A wheel motor's two cables must follow its steering fork through ±146° without twisting. They wind on this part, which turns with the fork.

Datum: steering axis and the underside of the fork's crown. Angles run anticlockwise from above.

- Crown: steel disc, 170 mm diameter, 12.7 mm thick, with M4 threads in its rim at 75° and 195°, at mid-thickness.
- A gear lies on top of the crown and overhangs it.
- Cables: 8 and 6 mm, stacked 14 mm high, from 5.3 to 19.3 mm below the datum. They start inside, under the crown, swing out in bows of R40 to R50 and reach the winding surface at 180°, heading for 270°.
- They may not bend below R35, slip, or touch a cut edge.
- A fixed sheet with a hole of R90 surrounds the part, 33 to 36 mm below the datum.
- 240 a year.

The cables need a smooth round surface, with a way through from inside. A rolled band gives both: 1.9 mm DC01 sheet, laser cut, folded at one end and rolled to a 170.5 mm bore. Its outside radius of 87 mm is well over the cables' R35 and leaves 3 mm to the fixed sheet.

The band covers 270°. The cables come out through the open quarter, over a lip bent 40° inwards, so they lie on a bend and not on an edge. The lip is only 36 mm high, to pass under the crown, while the band is 49 mm and stops 1 mm below the gear.

The two screw holes sit 15° from the band's ends, so the M4 screws draw the ends on to the crown. Slots at 190° and 250°, above and below the cable pair, take two ties that stop it slipping. The long edges are broken by 0.3 mm.

CAD program (CadQuery, mm):

```python
"""Lead drum. A band round the fork's crown, on which the wheel motor's leads wind. They come out through its gap, over a lip that is folded in.
The solid's z = 0 is the band's lower edge, 37.3 below the crown's underside. The constants that end in _Z are heights above the floor; less DRUM_Z, they are heights in the solid."""

import math

import cadquery as cq

SKIN = 1.9
PLATE_13 = 12.7
EDGE_BREAK = 0.3
RING_Z = 194
CROWN_D = 170
CROWN_Z = RING_Z - PLATE_13
WHEEL_LEADS = (8, 6)
PAIR_Z = 162
PAIR_HEIGHT = sum(WHEEL_LEADS)
DRUM_BORE = CROWN_D + 0.5  # it slides over the crown's cut rim, and its screws draw its ends in
DRUM_R = DRUM_BORE / 2 + SKIN
DRUM_Z = 144
DRUM_START = 180
DRUM_ARC = 270
DRUM_HEIGHT, DRUM_SCREW_Z = RING_Z - DRUM_Z - 1, CROWN_Z + PLATE_13 / 2
DRUM_LIP = (6, 40, 14, 36)  # flat before its fold, angle, leg, height
DRUM_SCREWS = (75, 195)
DRUM_TIES = (190, 250)
DRUM_HOLE = 5
TIE_SLOT = (6, 3.2)

flat, turn, leg, height = DRUM_LIP


def bend_end(radius):
    """The point where the lip's bend ends, on the face with this radius."""
    a = math.radians(turn)
    return (2 * SKIN - DRUM_R - radius * math.cos(a), flat + radius * math.sin(a))


band = (
    cq.Workplane("XZ")
    .moveTo(DRUM_BORE / 2, 0)
    .rect(SKIN, DRUM_HEIGHT, centered=False)
    .revolve(DRUM_ARC, (0, 0, 0), (0, 1, 0))
    .rotate((0, 0, 0), (0, 0, 1), DRUM_START)
)
end = cq.Workplane(origin=(-DRUM_R, 0, 0)).box(SKIN, flat / 2, DRUM_HEIGHT, centered=False)
lip = (
    cq.Workplane()
    .moveTo(-DRUM_R, 0)
    .lineTo(-DRUM_R, flat)
    .tangentArcPoint(bend_end(2 * SKIN), relative=False)
    .polarLine(leg, 90 - turn)
    .polarLine(SKIN, -turn)
    .polarLine(leg, -90 - turn)
    .tangentArcPoint((SKIN - DRUM_R, flat), relative=False)
    .lineTo(SKIN - DRUM_R, 0)
    .close()
    .extrude(height)
)
drum = band.union(end).union(lip)

# The chamfer runs on round the bends, so the short edges come with the long ones.
drum = drum.edges("not |Z").filter(lambda e: e.Length() > 10).chamfer(EDGE_BREAK)

screw = cq.Workplane("YZ").center(0, DRUM_SCREW_Z - DRUM_Z).circle(DRUM_HOLE / 2).extrude(CROWN_D)
for angle in DRUM_SCREWS:
    drum = drum.cut(screw.rotate((0, 0, 0), (0, 0, 1), angle))

# A slot below and a slot above the wheel motor's pair of leads
ties = (
    cq.Workplane("YZ", origin=(0, 0, PAIR_Z - DRUM_Z))
    .pushPoints([(0, -TIE_SLOT[1] / 2), (0, PAIR_HEIGHT + TIE_SLOT[1] / 2)])
    .rect(*TIE_SLOT)
    .extrude(CROWN_D)
    .edges("|X")
    .fillet(0.5)
)
for angle in DRUM_TIES:
    drum = drum.cut(ties.rotate((0, 0, 0), (0, 0, 1), angle))

result = drum
```
